- Moving front jaw of a bench vise, 3,000 a year; it travels 130 mm forward.
- Datum: swivel axis and bench top, vise closed; x rearward, z up, mm.
- Body: tunnel 58 wide, floor z = 62, roof z = 121 from x = -59 to 21. Its sides guide only above z = 111. The floor runs forward to x = -133; ahead of the nut it bears only outside y = ±19.
- Jaw plate 100 x 18 x 8.5: grip face x = -88, top z = 191, two M5 screws 60 apart at mid-height.
- Lead screw: axis z = 87, journal Ø17.9, Ø27 head with its face at x = -134 on a 32 x 1.5 thrust washer. A Ø25 spring presses forward at x = -116; a 28 long cross pin turns behind it.
- Fixed nut: 32 wide, up to z = 103, x -28 to 37.
- Loads: 10 kN at z = 182, 12 kN from the screw.
- Work reaches 55 below the jaw top. The screw needs oiling from outside.

The jaw load acts 95 mm above the screw, so the slide must carry 950 N·m when it stands far out. I cast jaw and slide in one piece of grey iron, as a channel open below. It is 56 mm wide with a 40 mm channel, which clears nut and pin, 8 mm walls and a roof just under 10. The top sees about 45 MPa. The top way ends in a 5 mm radius, because a sharp step there would sit where the bending is worst.

Only raised strips at the top are milled for side guidance, to 57.8 mm. The tail runs back to about x = 140 at the top, so at 130 mm of opening it is still under the roof.

The nose is reamed 18 mm for the journal and counterbored 33 mm for the washer, leaving a 16.5 mm wall. The slide's top lies 68 mm below the jaw. A 10 mm hole in one side, marked by a cast pointer, lets oil reach the screw.

The model, in CadQuery:

```python
"""Sliding jaw."""

from math import radians, tan
import cadquery as cq

DRAFT, STOCK, EDGE_R, ROOT_R = 1, 2.5, 2, 3
PLAY, CHAMFER = 0.2, 0.5
JAW_X = -88
JAW_TOP = 191
JAW_WIDTH = 100
PLATE_THICK, PLATE_HIGH = 8.5, 18
LEDGE_Z = JAW_TOP - PLATE_HIGH
BLOCK_FRONT, BLOCK_BACK, BLOCK_BOTTOM, BLOCK_TOP, BLOCK_SLOPE = 2.5, 28, 158, 190, 14
SCREW_D = 5
SCREW_SPAN = 60
SCREW_UP = PLATE_HIGH / 2
SCREW_CORE, SCREW_DRILLED, SCREW_TAPPED = 4.2, 13.5, 11  # holes in the jaws
WAY_WIDTH, WAY_BOTTOM, WAY_TOP, WAY_FRONT = 58, 62, 121, -64
SLIDE_WIDTH, SLIDE_END, STRIP_BOTTOM = 56, 150, 111.5
RUNOUT_X, RUNOUT_R = -66.5, 5  # the top way ends in a radius, as the slide is bent hardest there
CHANNEL_WIDTH, CHANNEL_TOP, CHANNEL_FRONT, CHANNEL_R = 40, 111, -116, 16
NOSE_X, AXIS_Z = -134, 87
NOSE_BORE = 18
NOSE_SEAT_D = 33
THRUST_THICK = 1.5
OIL_D, OIL_X, OIL_Z = 10, 28.5, 95
ARROW_X, ARROW_LONG, ARROW_HIGH, ARROW_PROUD = 42, 30, 8, 0.6  # cast pointer to the oil hole
WALL_Y = 42.5
SPRING_FITTED = 22
SPRING_AT = CHANNEL_FRONT - NOSE_X
WASHER_AT = SPRING_AT + SPRING_FITTED
SLIDE_SIDE = [(-136, WAY_BOTTOM - STOCK, 4), (-136, 108.5, 2.5), (-142, 110.5, 4), (-142, 118, 5),  # nose and hood
              (-135.5, 123, 8), (-138, 161, 52), (-112, 184, 0),  # back
              (-94, 170, 0), (-94, 159, 0), (-101, 148, 15), (-96.5, 123, 22),  # throat
              (139, 123, 0), (SLIDE_END, WAY_BOTTOM - STOCK, 0)]  # tail
SLIDE_SECTION = [(0, 50, 0), (SLIDE_WIDTH / 2, 50, 0), (SLIDE_WIDTH / 2, 142, 50), (47.5, 188, 0), (0, 188, 0)]
STRIP_SECTION = [(WAY_WIDTH / 2 + y, STRIP_BOTTOM + z, 0)
                 for y, z in [(-STOCK, -STOCK), (STOCK, STOCK), (STOCK, 15), (-STOCK, 15)]]
ARROW_SIDE = [(ARROW_X + x, OIL_Z + z, 0.5)
              for x, z in [(0, 0), (ARROW_LONG, 0), (ARROW_LONG, ARROW_HIGH), (ARROW_HIGH + 1, ARROW_HIGH)]]


def slope(degrees):
    return tan(radians(degrees))


def outline(corners):
    """A sketch through corners (u, v, radius)."""
    sketch = cq.Sketch().polygon([c[:2] for c in corners + corners[:1]])
    for u, v, radius in corners:
        if radius:
            sketch = sketch.vertices(cq.selectors.NearestToPointSelector((u, v, 0))).fillet(radius).reset()
    return sketch


def drafted(corners, half_width):
    """A side outline drawn out from the parting plane y = 0, with draft."""
    return cq.Workplane("XZ").placeSketch(outline(corners)).extrude(-half_width, taper=DRAFT)


def both_sides(half):
    return half + [(-u, v, radius) for u, v, radius in reversed(half)]


def box_side(x0, x1, z0, z1, radius=0):
    return [(x0, z0, radius), (x1, z0, radius), (x1, z1, radius), (x0, z1, radius)]


def near(body, point):
    """The edge nearest to a point; a fillet runs on along its tangent neighbours."""
    vertex = cq.Vertex.makeVertex(*point)
    return body.newObject([min(body.edges().vals(), key=lambda edge: edge.distance(vertex))])


def jaw_block(side):
    """Half of the wide block that carries a plate, as cast; side is 1 on the body, -1 on the sliding jaw."""
    top, drop = BLOCK_TOP + STOCK, (BLOCK_BACK - PLATE_THICK) * slope(BLOCK_SLOPE)
    corners = [(BLOCK_FRONT, BLOCK_BOTTOM, ROOT_R), (BLOCK_BACK, BLOCK_BOTTOM, ROOT_R), (BLOCK_BACK, top - drop, 0),
               (PLATE_THICK, top, 0), (BLOCK_FRONT, top, 0)]
    return drafted([(JAW_X + side * back, z, radius) for back, z, radius in corners], JAW_WIDTH / 2 + STOCK)


def jaw_cuts(side):
    """What is machined off a jaw block: seat, sloping top, both ends and two tapped holes."""
    seat, back, above = JAW_X + side * PLATE_THICK, JAW_X + side * (PLATE_THICK + BLOCK_BACK), JAW_TOP + 5
    corners = [(JAW_X, LEDGE_Z), (seat, LEDGE_Z), (seat, BLOCK_TOP),
               (back, BLOCK_TOP - BLOCK_BACK * slope(BLOCK_SLOPE)), (back, above), (JAW_X, above)]
    cuts = cq.Workplane("XZ").polyline(corners).close().extrude(JAW_WIDTH / 2, both=True)
    cuts = cuts.union(
        cq.Workplane("XY", origin=(seat, 0, LEDGE_Z))
        .rarray(1, JAW_WIDTH + 2 * STOCK, 1, 2)
        .box(2 * BLOCK_BACK, 2 * STOCK, 2 * BLOCK_BACK)
    )
    for d, deep in ((SCREW_D, SCREW_TAPPED), (SCREW_CORE, SCREW_DRILLED)):
        cuts = cuts.union(
            cq.Workplane("YZ", origin=(seat, 0, LEDGE_Z + SCREW_UP))
            .rarray(SCREW_SPAN, 1, 2, 1)
            .circle(d / 2)
            .extrude(side * deep)
        )
    return cuts


def slide_casting():
    """The outside of the sliding jaw as it is cast."""
    strip = (
        cq.Workplane("YZ", origin=(WAY_FRONT + 0.5, 0, 0))
        .placeSketch(outline(STRIP_SECTION))
        .extrude(SLIDE_END - WAY_FRONT)
    )
    casting = (
        cq.Workplane("YZ")
        .placeSketch(outline(SLIDE_SECTION))
        .extrude(SLIDE_END + 10, both=True)
        .union(strip)
        .intersect(drafted(SLIDE_SIDE, JAW_WIDTH / 2))
    )
    casting = near(casting, (NOSE_X, SLIDE_WIDTH / 2, AXIS_Z)).fillet(EDGE_R)  # nose, hood and back
    casting = near(casting, (JAW_X, SLIDE_WIDTH / 2, WAY_TOP)).fillet(EDGE_R)  # throat
    casting = casting.union(jaw_block(-1))
    casting = near(casting, (JAW_X - BLOCK_BACK, WALL_Y, LEDGE_Z)).fillet(EDGE_R)
    arrow = (
        cq.Workplane("XZ", origin=(0, -SLIDE_WIDTH / 2, 0))
        .placeSketch(outline(ARROW_SIDE))
        .extrude(ARROW_PROUD, taper=20)
    )
    return casting.mirror("XZ", union=True).union(arrow)


def slide_core():
    # The channel over screw and nut, open below and behind
    half = [(CHANNEL_WIDTH / 2, WAY_BOTTOM - 12, 0), (CHANNEL_WIDTH / 2, CHANNEL_TOP, CHANNEL_R)]
    core = (
        cq.Workplane("YZ", origin=(CHANNEL_FRONT, 0, 0))
        .placeSketch(outline(both_sides(half)))
        .extrude(SLIDE_END + 20 - CHANNEL_FRONT)
    )
    return near(core, (CHANNEL_FRONT, 0, CHANNEL_TOP)).fillet(ROOT_R)


jaw = slide_casting().cut(slide_core())
jaw = jaw.cut(
    cq.Workplane("XY", origin=(0, 0, WAY_BOTTOM)).rect(4 * SLIDE_END, 2 * JAW_WIDTH).extrude(-4 * STOCK)
)
above = box_side(RUNOUT_X, 2 * SLIDE_END, WAY_TOP - PLAY, JAW_TOP, RUNOUT_R)
jaw = jaw.cut(cq.Workplane("XZ").placeSketch(outline(above)).extrude(WAY_WIDTH, both=True))
jaw = jaw.cut(
    cq.Workplane("YZ", origin=(WAY_FRONT, 0, 0))
    .rarray(2 * WAY_WIDTH - PLAY, 1, 2, 1)
    .rect(WAY_WIDTH, 2 * JAW_TOP)
    .extrude(SLIDE_END - WAY_FRONT)
)
jaw = jaw.cut(jaw_cuts(-1))

nose = cq.Workplane("YZ", origin=(NOSE_X + THRUST_THICK, 0, AXIS_Z))
jaw = jaw.cut(nose.circle(NOSE_BORE / 2).extrude(WASHER_AT))
jaw = jaw.cut(nose.circle(NOSE_SEAT_D / 2).extrude(-2 * STOCK))
jaw = near(jaw, (NOSE_X, 0, AXIS_Z + NOSE_BORE / 2)).chamfer(CHAMFER)

jaw = jaw.cut(cq.Workplane("XZ").center(OIL_X, OIL_Z).circle(OIL_D / 2).extrude(WAY_WIDTH))

result = jaw
```
